Shoulders and elbows of an underwater arm each turn on two short pins, one from each side. The same pin serves both joints, so a vehicle with two arms has eight, and we need 96 a year.

Measure from the inner link's side face, z = 0, plus outward. The inner link has a 25 mm seat, 9 mm deep, with an M8 thread beyond it. The outer link's plate lies from z = 1.7 to 14.4 and turns on the pin in a flanged bush of 25 mm bore, 28 mm outside and 11.5 mm long, whose 1.5 mm flange lies between the plate and the inner link. The pin must stand fast in the inner link and keep the plate from wandering off. M8 x 30 cap screws are in stock.

Each pin takes up to 5 kN across its axis. The joint runs open in sea water, without grease. Nothing limits the room outside the plate except snagging, so keep it low.

Sea water and a bush that runs dry ask for a smooth, stainless journal: 316, turned in one setting so that head and shank are true.

The shank is 24.97 mm and goes 9 mm into the inner link, which carries the side load; the M8 screw only clamps. The shank is 24 mm long and stands on the seat's floor. Its head therefore stays 0.6 mm off the plate and the joint cannot be squeezed tight.

The 46 mm head covers the 28 mm bush and keeps the plate on. It is only 4 mm thick, with a rounded edge. The screw's head lies in a 14 mm counterbore, 8 mm deep, flush with the pin.

The load acts about 7 mm out from the link: 5,000 x 7 = 35 N m on 1,508 mm³, 23 MPa. Over the 10 mm that the plate backs, the bush bears 5,000 / (25 x 10) = 20 MPa.

CAD program (CadQuery, mm):

```python
"""Shoulder and elbow pin. Here z = 0 is the underside of its head, 15 mm out from the inner link's face; plus is outward."""

import cadquery as cq

LINK_W, FORK_GAP, PLATE_T = 120.65, 124, 12.7
PIVOT_D = 25
SLIP = 0.06

PIVOT_SEAT = FORK_GAP / 2 + PLATE_T + 0.6
d = PIVOT_D
head = 46
reach = PIVOT_SEAT - LINK_W / 2 + 9

pin = (
    cq.Workplane("XZ")
    .moveTo(14 / 2, 4)
    .lineTo(head / 2 - 2, 4)
    .tangentArcPoint((head / 2, 2), relative=False)
    .lineTo(head / 2, 0)
    .lineTo((d - SLIP / 2) / 2, 0)
    .lineTo((d - SLIP / 2) / 2, 1 - reach)
    .lineTo((d - 1.5) / 2, -reach)
    .lineTo(9 / 2, -reach)
    .lineTo(9 / 2, -4)
    .lineTo(14 / 2, -4)
    .close()
    .revolve(360, (0, 0, 0), (0, 1, 0))
)

result = pin
```
